Four proximity switches along a robot track tell its controller where the carriage is, and each needs a holder on the bed's floor: 400 a year. The switch is an M12 cylinder 50 mm long, upright, with its sensing face 97 mm above the floor. A steel flag passes 2 mm over that face. Nuts on the switch's thread set its height. Its plug hangs 19 mm below the tail, and the lead leaves along the track, reaching 28 mm from the axis. On that same side the floor has M5 threads 26 and 48 mm from the axis. A beam's face stands 18 mm from the axis, across the track, and another switch's 4 mm lead must pass between beam and holder. The switching point has to be adjustable by a few millimetres along the track.

I bend a C from 6 mm S235 strip. The switch hangs in the upper leg, 77 mm above the floor, so 20 mm of it stands out above for the nut and for setting the height. The web stands behind the switch, and the open side faces the way the lead leaves.

The foot runs out under the lead to 62 mm. The upper leg ends 14 mm past the axis, so with the plug off a key reaches both floor screws from straight above. Slots of 13 x 6.6 mm let the bracket move about 4 mm each way on its M5 screws.

Width is limited by the neighbour's lead. At 24 mm the bracket leaves 6 mm to the beam, enough for a 4 mm cable.

Blank and slots are laser-cut. The 13.5 mm switch hole comes within about 6 mm of the start of a bend, which would pull it out of round, so it is drilled after bending. Tumbling takes off the sharp edges.

The model, in build123d:

```python
"""Switch bracket."""

from build123d import *

CLEAR = {3: 3.4, 4: 4.5, 5: 5.5, 6: 6.6, 8: 9, 10: 11, 12: 13.5, 20: 24}
SHEET_T, FLAG_T, STAND_T = 3, 4, 6
BEND_R = {SHEET_T: 3, FLAG_T: 4, STAND_T: 8}
STAND_W, STAND_H, STAND_BACK, STAND_TOP, STAND_FOOT, STAND_SCREWS, STAND_SLOT = 24, 77, 24, 14, 62, (26, 48), (13, 6.6)  # a switch's bracket


def bent_strip(path, width, t=SHEET_T):
    """Sheet along a middle line of (y, z) corners, bent at each, across x."""
    with BuildPart(mode=Mode.PRIVATE) as strip:
        with BuildSketch(Plane.YZ):
            with BuildLine():
                FilletPolyline(*path, radius=BEND_R[t] + t / 2)
            trace(line_width=t)
        extrude(amount=width / 2, both=True)
    return strip.part


STAND_PATH = [(STAND_FOOT, STAND_T / 2), (-STAND_BACK, STAND_T / 2), (-STAND_BACK, STAND_H - STAND_T / 2), (STAND_TOP, STAND_H - STAND_T / 2)]

with BuildPart() as bracket:
    add(bent_strip(STAND_PATH, STAND_W, STAND_T))
    with Locations((0, 0, STAND_H)):
        Hole(CLEAR[12] / 2, STAND_T)
    with BuildSketch():
        with Locations(*[(0, y) for y in STAND_SCREWS]):
            SlotOverall(*STAND_SLOT, rotation=90)
    extrude(amount=STAND_T, mode=Mode.SUBTRACT)

result = bracket.part
```
